- A guide roller runs against the edge of a rail's flange. This part carries the roller at the right height above the robot's beam.
- Datum: the rail's underside, z = 0. The beam's top is at z = −5.
- The roller's inner ring is 5 mm in bore and 8.4 mm outside, and its lower face must sit at z = 0. The turning part begins at 8.8 mm diameter, and beyond 16 mm diameter it hangs down to z = −1.
- An M5 screw passes through ring and spacer into the beam and clamps them with about 3 kN.
- The height must not settle with time.
- Wet dust and ammonia, 0 to 40 °C.
- 800 a year.

Everything here is set by a clamped stack, so the spacer is a plain ring 5 mm long, faced to length after parting. Turning from bar gives square ends cheaply at 800 a year.

The outside is 8 mm. That bears on the roller's 8.4 mm inner ring and stays 0.4 mm a side clear of the part that turns. A 0.3 mm chamfer at the top breaks the edge. The hole is 5.1 mm, close on the M5 screw, so the spacer can't slip sideways and touch the roller.

At the chamfered end the ring's area is π/4 × (7.4² − 5.1²) = 22.6 mm². A clamp force of 3 kN gives 133 MPa there. Plastic would creep under that and loosen the screw. Stainless steel carries it and needs no coating in ammonia.

The part in build123d (millimetres):

```python
"""Roller spacer."""

from collections import namedtuple
from functools import cache
from build123d import *

UP = (0, 0, 1)
DOWN = (0, 0, -1)
WALL = 3
DECK_Z = -10
CHASSIS_Z = DECK_Z - WALL
BASE_T = 8
SPACER_D = 8
BASE_TOP = CHASSIS_Z + BASE_T
Bore = namedtuple("Bore", "at along d depth through kind pitch sink", defaults=(True, "drill", 0, 0))


def at(point, up=UP, x=None):
    """A place whose z axis points along up."""
    return Location(Plane(origin=point, x_dir=x, z_dir=up))


def section(points, plane=Plane.XY, radius=0):
    """A sketch through the points, its corners rounded."""
    with BuildSketch(plane) as s:
        with BuildLine():
            Polyline(*points, close=True)
        make_face()
        if radius:
            fillet(s.vertices(), radius)
    return s.sketch


def turned(profile):
    """The solid of a profile of (radius, z)."""
    with BuildPart() as p:
        revolve(section(profile, Plane.XZ), Axis.Z)
    return p.part


@cache
def cutter(d, depth, through, kind, pitch, sink):
    core = d - pitch if kind == "tap" else d - 0.2 if kind == "ream" else d
    end = depth + {"tap": 3 * pitch + 0.5, "ream": 1, "drill": 0}[kind]
    mouth = [(sink / 2, -1), (sink / 2, 0), (d / 2, (sink - d) / 2)] if sink else [(d / 2, -0.5)]
    if through:
        floor = [(d / 2, depth + 0.5), (0, depth + 0.5)]
    else:
        floor = [(d / 2, depth), *([(core / 2, depth), (core / 2, end)] if core < d else []), (0, end + 0.3 * core)]
    return turned([(0, mouth[0][1]), *mouth, *floor])


def drill(bores):
    """Takes the holes out of the piece that is being built."""
    add([at(b.at, b.along) * cutter(*b[2:]) for b in bores], mode=Mode.SUBTRACT)


SPACER_OUT = [(SPACER_D / 2, BASE_TOP), (SPACER_D / 2, -0.3), (SPACER_D / 2 - 0.3, 0)]
SPACER_HOLE = Bore((0, 0, 0), DOWN, 5.1, -BASE_TOP)

with BuildPart() as p:
    revolve(section([(0, BASE_TOP), *SPACER_OUT, (0, 0)], Plane.XZ), Axis.Z)
    drill([SPACER_HOLE])

result = p.part
```
